- Task: one of a pair that lifts a graphite valve disk from a yoke at the cool end of a vacuum furnace.
- Datum: the yoke's rear face, on the rod's axis.
- Yoke: 6 mm thick, 3.4 mm hole, with an M3 nut 2.4 mm high on each face. Height must adjust by 1.5 mm each way.
- Nozzle: a 3.3 mm guide hole from 193 to 205 mm.
- Disk ear: underside at 205.5 mm, top at 210 mm, 2.1 mm hole. An M2 nut 6 mm high goes on top.
- Alongside: a crucible wall 2 mm from the axis.
- Motion: 5 mm along the axis.
- Loads: 12 N pull when shut; 195 N push if the valve sticks.
- Heat: up to 1000 °C at the disk, in antimony, tellurium and zinc vapour; 1e-10 mbar.
- Supply: 80 a year.

The push sets the diameter. Between yoke and nozzle about 187 mm stands free. A 3 mm molybdenum rod with pinned ends buckles there at about 360 N cold (π² × 320,000 × 3.98 / 187²), well above 195 N. A 2.5 mm rod would buckle at about 170 N. Three millimetres also leaves 0.5 mm to the crucible and 0.15 mm all round in the guide, room for some deposit.

Molybdenum keeps its stiffness when hot. Hot tellurium and antimony attack it slowly, so the rod is a part to inspect and renew.

It starts as ground rod, and only the ends are machined. The rear has 14 mm of M3 thread for the yoke's two nuts, which set the height and lock it. At the front a shoulder at 205.5 mm pushes the ear from below. An M2 tip 8.5 mm long passes the ear and ends inside the nut. The whole rod is 218 mm long.

CAD program (build123d, mm):

```python
"""Valve rod. The rear end is z = 0, 4 mm behind the yoke's rear face."""

from build123d import *

PITCH = {2: 0.4, 2.5: 0.45, 3: 0.5, 4: 0.7}  # metric coarse
RIM_Z = 290
RIM_T = 4
CONE_L = 40
EAR_STEP = 0.5
ROD_D = 3
ROD_Z = 45
ROD_TIP = 8.5
SEAT_Z = RIM_Z + RIM_T - CONE_L
ROD_L = SEAT_Z + EAR_STEP - ROD_Z


def section(*corners):
    """The half section of a round piece, from (diameter, z) corners."""
    return Face(Wire.make_polygon([(d / 2, 0, z) for d, z in corners]))


def relief(pitch):
    return max(2 * pitch, 1.1)


def stud(d, pitch, shoulder, tip):
    """A male thread from its relief at the shoulder to its chamfered tip."""
    way, root = 1 if tip > shoulder else -1, d - 1.3 * pitch
    start = shoulder + way * relief(pitch)
    return [(root, shoulder), (root, start), (d, start), (d, tip - way * 0.65 * pitch), (root, tip)]


with BuildPart() as rod:
    revolve(section((0, 0), (ROD_D - 2 * PITCH[3], 0), (ROD_D, PITCH[3]), (ROD_D, ROD_L),
                    *stud(2, PITCH[2], ROD_L, ROD_L + ROD_TIP), (0, ROD_L + ROD_TIP)), Axis.Z)

result = rod.part
```
